We need the drive-end shield of a servo motor, 3,000 a year. Datum: its joint with the housing, z = 0, shaft toward +z.

Below the joint, the housing has a 92 H7 register, 6.5 deep, sealed by an 89 x 1.5 O-ring. Four M5 screws come 8 mm past z = 0 at radius 51. The winding's collar, 85.2 across, reaches z = 7.6 with its tabs. A 6204 bearing (47 x 14) lies from z = 10 to 24; a 71 mm plate clamps it from below with four M4 on a 59 circle. A 47 x 7 lip seal runs on a track from 24 to 44.

The machine's face is at z = 44: 95 j6 spigot, 3 high, and four 9 mm holes on a 115 circle for M8 screws, heads behind the flange. All screws sit at 45°.

The bearing carries 740 N radially and 250 N toward the machine; torque is 12 N m. Coolant splash, about 100 °C.

Flange, neck, bearing hub and joint plate make a shape that would waste most of a solid blank, so this is a gravity die casting in A356, machined at the fits.

The M8 heads need room behind the flange. A neck 95 across flats leaves 10 mm from hole centre to wall, and a 26 mm gap takes the screws. Four slides form that gap, so it opens outward by 1.5° on each face.

The hub carries the belt load to the flange through a 6 mm web, with eight ribs above it and eight below. Between the ribs the die takes metal out.

The bearing's bore is 46.98, a press fit when cold, up to a shoulder at z = 24. At 100 °C the aluminium outgrows the steel ring by 0.036, more than the 0.02 of press, so the plate must hold the ring. The hub ends at 10.2, so the ring stands 0.2 proud and the plate really clamps it. The seal stops on its own shoulder at 27. Its mouth is 47.5 and narrows to 47.

Inside the register, an 86.6 bore up to z = 9 clears the winding's collar by 0.7.

CAD program (FreeCAD, mm):

```python
"""Front shield."""

import math
import FreeCAD as App
import Part
from FreeCAD import Vector

FACE_H = 44
STOCK, HUB_CAP = 1, 8  # machining stock on the casting, and the cap that closes the hub under its riser
LEAD_IN, CAST_R = 0.5, 1.5
REGISTER_D, REGISTER_PLAY, REGISTER_H, REGISTER_BORE = 92, 0.02, 6, 86.6  # H7/h6
GLAND_W, GLAND_DEPTH, GLAND_FROM = 2, 1.15, 2  # groove of the register's O-ring
TIE_R = 51
TIE_D = 5
PLATE_W, PLATE_LOBE, PLATE_CHEEK, PLATE_T = 108.6, 72.6, 11.6, 8.5
NECK_AF, NECK_TOP, NECK_CORNER = 95, 34.5, 3
FLANGE_W, FLANGE_CORNER = 104, 10.5
MOUNT_PCD, MOUNT_HOLE = 115, 9  # IEC 60072 FF115
SPIGOT_D, SPIGOT_H, SPIGOT_BORE = 95, 3, 88.5  # IEC 60072 FF115
HUB_D, HUB_BORE = 60, 47
RIBS, RIB_T, RIB_TOP, POCKET_FLOOR = 8, 2.8, 45, 36.5
WALL_DRAFT, POCKET_DRAFT, CORE_DRAFT, EDGE_R = 1.5, 3, 2, 1
WEB_T, INNER_RIB_T, INNER_RIB_FROM = 6, 4, 12
CLEAR_DEPTH = 9  # the register's inside is bored this far past the joint face, to clear the end insulator's collar and tabs
FRONT_BEARING = (20, 47, 14, 28.6)  # 6204: bore, outside, width, inner ring
SLEEVE_L = 20
FRONT_SEAT = FACE_H - SLEEVE_L  # shoulder over the front bearing
FRONT_SEAT_D, CLAMP_GAP = FRONT_BEARING[1] - 0.02, 0.2  # N6; the outer ring stands out of its seat, so that the retainer clamps it
HUB_END, HUB_END_D, HUB_HOLE = FRONT_SEAT - FRONT_BEARING[2] + CLAMP_GAP, 56, 40.4
RETAINER_D = 71
RETAINER_PCD = 59
RETAINER_BOSS_D, RETAINER_TAP = 8, 10
SEAL_H = 7
SEAL_SEAT = 27
SEAL_PASS, SEAL_LEAD = 0.5, 1.4  # the hub's mouth is wider than the seal, and narrows to its seat at 10 degrees
BODY_W = 110
ORIGIN, X_AXIS, Z_AXIS = Vector(0, 0, 0), Vector(1, 0, 0), Vector(0, 0, 1)


def tan(degrees):
    return math.tan(math.radians(degrees))


def polar(r, degrees):
    return r * math.cos(math.radians(degrees)), r * math.sin(math.radians(degrees))


TIE_PLACES = [polar(TIE_R, a) for a in range(45, 360, 90)]
MOUNT_PLACES = [polar(MOUNT_PCD / 2, a) for a in range(45, 360, 90)]
RETAINER_PLACES = [polar(RETAINER_PCD / 2, a) for a in range(45, 360, 90)]


def outline(corners):
    """A closed wire through (point, radius) corners; radius 0 leaves a corner sharp."""
    bends = []
    for i, (p, radius) in enumerate(corners):
        if not radius:
            bends.append((p, p, p))
            continue
        a = (corners[i - 1][0] - p).normalize()
        b = (corners[(i + 1) % len(corners)][0] - p).normalize()
        half = a.getAngle(b) / 2
        reach = radius / math.tan(half)
        crown = (a + b).normalize() * (radius / math.sin(half) - radius)
        bends.append((p + a * reach, p + crown, p + b * reach))
    edges = []
    for i, (start, middle, end) in enumerate(bends):
        if corners[i][1]:
            edges.append(Part.Arc(start, middle, end).toShape())
        edges.append(Part.LineSegment(end, bends[(i + 1) % len(bends)][0]).toShape())
    return Part.Wire(edges)


def section(*corners):
    """A half section through the axis, from (radius, z) corners; a third number rounds that corner."""
    return Part.Face(outline([(Vector(c[0], 0, c[1]), c[2] if len(c) > 2 else 0) for c in corners]))


def revolved(*corners):
    """The solid that a half section makes round the Z axis."""
    return section(*corners).revolve(ORIGIN, Z_AXIS, 360)


def lobed_corners(width, lobe, cheek):
    """Corners of a square whose own corners are cut back: two cheeks with a chamfer between them."""
    w, a = width / 2, lobe / 2
    quarter = [(w, a), (w - cheek, a), (a, w - cheek), (a, w)]
    return [p for c, s in ((1, 0), (0, 1), (-1, 0), (0, -1)) for p in ((c * x - s * y, s * x + c * y) for x, y in quarter)]


def lobed(width, lobe, cheek, radius, z, inset=0):
    """Lobed outline at height z, moved inward by inset."""
    corners = lobed_corners(width - 2 * inset, lobe - 2 * inset, cheek - (2 - math.sqrt(2)) * inset)
    radii = [radius - inset, radius + inset, radius + inset, radius - inset] * 4  # the middle two corners are hollow
    return outline([(Vector(x, y, z), r) for (x, y), r in zip(corners, radii)])


def rounded_square(width, radius, z):
    w = width / 2
    return outline([(Vector(x, y, z), radius) for x, y in ((w, -w), (w, w), (-w, w), (-w, -w))])


def edge_points(e):
    """Middle and ends of an edge."""
    return [e.valueAt((e.FirstParameter + e.LastParameter) / 2)] + [v.Point for v in e.Vertexes]


def ribbed_room(inner_d, outer_d, depth, rib, rib_from, angle):
    """The ring-shaped room that a die forms, from z = 0 upward, with the ribs that cross it from rib_from on."""
    lean = depth * tan(angle)
    x = inner_d / 2 - 1
    root = rib / 2 + (depth + 1 - rib_from) * tan(angle)
    profile = outline([(Vector(x, -rib / 2, rib_from), rib / 3), (Vector(x, rib / 2, rib_from), rib / 3),
                       (Vector(x, root, depth + 1), 0), (Vector(x, -root, depth + 1), 0)])
    one_rib = Part.Face(profile).extrude(Vector((outer_d - inner_d) / 2 + 2, 0, 0))
    room = revolved((inner_d / 2, 0), (outer_d / 2, 0), (outer_d / 2 - lean, depth, CAST_R + 1), (inner_d / 2 + lean, depth, CAST_R + 1))
    for i in range(RIBS):
        room = room.cut(one_rib.rotated(ORIGIN, Z_AXIS, (i + 0.5) * 360 / RIBS))

    def on_rib(v):
        return abs((math.degrees(math.atan2(v.y, v.x)) % (360 / RIBS)) - 180 / RIBS) < 10

    def meets_wall_or_floor(e):
        points = edge_points(e)
        if points[0].z < 0.1 or not all(on_rib(v) for v in points):
            return False
        level = abs(points[1].z - points[-1].z) < 1e-5
        return not (level and points[0].z < depth - 0.1 and isinstance(e.Curve, Part.Line))

    return room.makeFillet(CAST_R, [e for e in room.Edges if meets_wall_or_floor(e)])


def register_cut(way):
    """What the lathe takes off a shield's joint side: face, register, O-ring groove and lead-in."""
    r, g, far = (REGISTER_D - REGISTER_PLAY) / 2, REGISTER_D / 2 - GLAND_DEPTH, BODY_W
    corners = [(far, 0), (r, 0), (r, GLAND_FROM), (g, GLAND_FROM), (g, GLAND_FROM + GLAND_W), (r, GLAND_FROM + GLAND_W), (r, REGISTER_H - LEAD_IN),
               (r - LEAD_IN, REGISTER_H), (REGISTER_BORE / 2 - 2, REGISTER_H), (REGISTER_BORE / 2 - 2, REGISTER_H + 2), (far, REGISTER_H + 2)]
    return revolved(*((x, way * z) for x, z in corners))


def front_casting():
    """The front shield as it leaves the die; four slides form the neck."""
    top, neck_r, rise = FACE_H + SPIGOT_H + STOCK, NECK_AF / 2, tan(WALL_DRAFT)
    low, over = -REGISTER_H - STOCK, STOCK * tan(POCKET_DRAFT)
    pockets = ribbed_room(HUB_D - 2 * over, SPIGOT_BORE + 2 * over, top - POCKET_FLOOR, RIB_T, top - RIB_TOP, POCKET_DRAFT)
    room = ribbed_room(HUB_END_D - 2 * (HUB_END - low) * tan(CORE_DRAFT), REGISTER_BORE - 2 * STOCK, POCKET_FLOOR - WEB_T - low, INNER_RIB_T, INNER_RIB_FROM - low, CORE_DRAFT)

    # base plate and flange
    plate = Part.makeLoft([lobed(PLATE_W, PLATE_LOBE, PLATE_CHEEK, 1.5, -STOCK, (PLATE_T + 1 + STOCK) * rise),
                           lobed(PLATE_W, PLATE_LOBE, PLATE_CHEEK, 1.5, PLATE_T + 1)], True, True)
    inset = (FACE_H + STOCK - NECK_TOP + 1) * rise
    flange = Part.makeLoft([rounded_square(FLANGE_W, FLANGE_CORNER, NECK_TOP - 1),
                            rounded_square(FLANGE_W - 2 * inset, FLANGE_CORNER - inset, FACE_H + STOCK)], True, True)

    # the gap between them opens outward, for the slides
    near, far = neck_r - 6, BODY_W
    gap = revolved((near, PLATE_T + (TIE_R - near) * rise), (far, PLATE_T + (TIE_R - far) * rise), (far, NECK_TOP + (far - TIE_R) * rise), (near, NECK_TOP + (near - TIE_R) * rise))
    octagon = [polar(neck_r / math.cos(math.pi / 8), 22.5 + 45 * i) for i in range(8)]
    neck = Part.Face(outline([(Vector(x, y, PLATE_T / 2), NECK_CORNER) for x, y in octagon]))
    neck = neck.extrude(Vector(0, 0, NECK_TOP - PLATE_T / 2 + 2))
    body = neck.fuse([plate.cut(gap), flange.cut(gap)]).removeSplitter()

    def flat(e, z):
        points = edge_points(e)
        seam = all(abs(v.y) < 1e-3 for v in points)
        return not seam and all(abs(v.z - z) < 0.7 for v in points) and math.hypot(points[0].x, points[0].y) > neck_r - 1

    body = body.makeFillet(EDGE_R, [e for e in body.Edges if flat(e, PLATE_T) or flat(e, NECK_TOP)])
    body = body.makeFillet(EDGE_R + STOCK, [e for e in body.Edges if all(v.z > FACE_H + STOCK - 0.01 for v in edge_points(e))])

    # spigot and hub, with eight pockets between them
    body = body.fuse(Part.makeCylinder(SPIGOT_D / 2 + STOCK, top - FACE_H, Vector(0, 0, FACE_H)))
    pockets = pockets.rotated(ORIGIN, Z_AXIS, 180 / RIBS).rotated(ORIGIN, X_AXIS, 180)
    body = body.cut(pockets.translated(Vector(0, 0, top)))

    # register, and the ribbed room round the bearing hub
    body = body.fuse(Part.makeCylinder(REGISTER_D / 2 + STOCK, -low, Vector(0, 0, low)))
    body = body.cut(room.rotated(ORIGIN, Z_AXIS, 180 / RIBS).translated(Vector(0, 0, low)))

    # the hub's end with the bosses of the retainer's screws; its bore is cored from below, up to a cap that carries the riser and is bored away
    end, floor = HUB_END - STOCK, POCKET_FLOOR - WEB_T
    boss_h = floor + 1 - end
    body = body.fuse([Part.makeCone(RETAINER_BOSS_D / 2, RETAINER_BOSS_D / 2 + boss_h * tan(CORE_DRAFT), boss_h, Vector(x, y, end))
                      for x, y in RETAINER_PLACES])
    mouth, under, cap = HUB_BORE / 2 - STOCK, FRONT_SEAT - STOCK, top - HUB_CAP
    return body.cut(revolved((0, low), (HUB_END_D / 2 + 2, low), (HUB_END_D / 2 + 2, end), (mouth, end), (mouth - (under - end) * rise, under, 1.2), (HUB_HOLE / 2, under),
                             (HUB_HOLE / 2 - (cap - under) * tan(CORE_DRAFT), cap, 4), (0, cap)))


top, spigot, bore, mouth, seat = FACE_H + SPIGOT_H, SPIGOT_D / 2, HUB_BORE / 2, (HUB_BORE + SEAL_PASS) / 2, FRONT_SEAT_D / 2
seal_top, hub_face = SEAL_SEAT + SEAL_H, RETAINER_D / 2 + 0.5

shield = front_casting().cut(register_cut(-1))
# room for the end insulator
shield = shield.cut(Part.makeCylinder(REGISTER_BORE / 2, CLEAR_DEPTH + REGISTER_H, Vector(0, 0, -REGISTER_H)))
# the hub's end face and the bearing's seat
shield = shield.cut(revolved((0, 0), (hub_face, 0), (hub_face, HUB_END), (seat + LEAD_IN, HUB_END), (seat, HUB_END + LEAD_IN), (seat, FRONT_SEAT), (0, FRONT_SEAT)))
# flange face, spigot, and the seal's seat on a shoulder of its own
shield = shield.cut(revolved((0, SEAL_SEAT), (bore, SEAL_SEAT), (bore, seal_top), (mouth, seal_top + SEAL_LEAD), (mouth, top - LEAD_IN), (mouth + LEAD_IN, top),
                             (spigot - LEAD_IN, top), (spigot, top - LEAD_IN), (spigot, FACE_H), (BODY_W, FACE_H), (BODY_W, top + 2), (0, top + 2)))
for x, y in MOUNT_PLACES:
    shield = shield.cut(Part.makeCylinder(MOUNT_HOLE / 2, FACE_H - NECK_TOP + 2, Vector(x, y, NECK_TOP - 2)))
for x, y in TIE_PLACES:
    shield = shield.cut(Part.makeCylinder(TIE_D / 2, PLATE_T + 2, Vector(x, y, 0)))
for x, y in RETAINER_PLACES:
    shield = shield.cut(Part.makeCylinder(4 / 2, RETAINER_TAP, Vector(x, y, HUB_END)))
    shield = shield.cut(Part.makeCylinder(3.3 / 2, RETAINER_TAP + 1.4, Vector(x, y, HUB_END)))

result = shield
Part.show(result)
```
